At the free end of a lead screw, this piece holds a 688 ball bearing, 16 mm outside and 5 mm wide, and must come out from outside so that a drive belt can be changed through the hole it leaves. The wall around it is 7 mm thick; from its inner face, on the screw's axis, there is a 26.02 mm bore, then from 4.5 mm outward a recess 50.4 mm high and 28.4 mm wide, with M3 threads 19 mm above and below the axis. The bearing starts level with the inner face and must float axially on a wave washer 1 mm high when fitted, under a belt pull of 86 N plus preload; a cover passes 2 mm outside the wall, and 250 are made a year.

The bearing needs a true seat on the screw's axis, and the wall's bore supplies that axis. I mill the spigot, 25.98 mm when finished, and the bearing's seat, 16.01 mm when finished, in one set-up from 6061, so they are concentric whatever the rest does. The belt pull then goes from spigot to bore and doesn't load the screws.

The seat is 6 mm deep: 5 mm for the bearing and 1 mm for the washer. That leaves a 1 mm floor, opened to 13 mm in the middle, which supports the washer on its rim.

Outside, a flange with round ends, 50 x 28 mm and 2.5 mm thick, fills the recess and ends flush with the wall. The two M3 screws are countersunk, because the cover passes close by. The piece is tumbled and anodised. A layer of 10 µm grows about 5 µm out of each face, which would take the 0.01 mm of play that lets the bearing float, so the seat is milled to 16.02 mm and the spigot to 25.97 mm.

The model, in CadQuery:

```python
"""Bearing carrier, about the screw's axis at the wall's inner face: z points outward through the wall, and y is up."""

import cadquery as cq

BOTH = (-1, 1)
CLEAR = {3: 3.4, 4: 4.5, 5: 5.5}
SINK = {3: 6.8, 4: 9.1}  # for ISO 10642 heads
LEAD_IN = 0.4
BEARING_PLAY = 0.01
WALL_T = 7
X_BEARING = (8, 10.6, 16, 5)  # 688: bore, inner ring, outside, width
X_SPRING = (13.2, 15.8, 1, 0.2, 0.4)
X_PASSAGE = 13
CARRIER_D, CARRIER_L, CARRIER_W, CARRIER_T, CARRIER_SCREW = 26, 50, 28, 2.5, 19


def level(z):
    """Workplane at z, drawn in (x, y); it extrudes upward."""
    return cq.Workplane("XY", origin=(0, 0, z))


def bearing_seat(body, size, passage, deeper=0):
    """A bearing's seat with a lead-in, and the passage beyond it, from the underside of the body."""
    return (
        body.faces("<Z")
        .workplane(origin=(0, 0, 0))
        .cboreHole(passage, size[2] + BEARING_PLAY, size[3] + deeper)
        .faces("<Z")
        .edges(cq.selectors.RadiusNthSelector(0))
        .chamfer(LEAD_IN)
    )


carrier = level(0).circle((CARRIER_D - 0.02) / 2).extrude(WALL_T)
carrier = carrier.union(level(WALL_T - CARRIER_T).slot2D(CARRIER_L, CARRIER_W, 90).extrude(CARRIER_T))
carrier = bearing_seat(carrier, X_BEARING, X_PASSAGE, X_SPRING[2])
carrier = (
    carrier.faces(">Z")
    .workplane(origin=(0, 0, WALL_T))
    .pushPoints([(0, s * CARRIER_SCREW) for s in BOTH])
    .cskHole(CLEAR[3], SINK[3], 90)
)

result = carrier
```
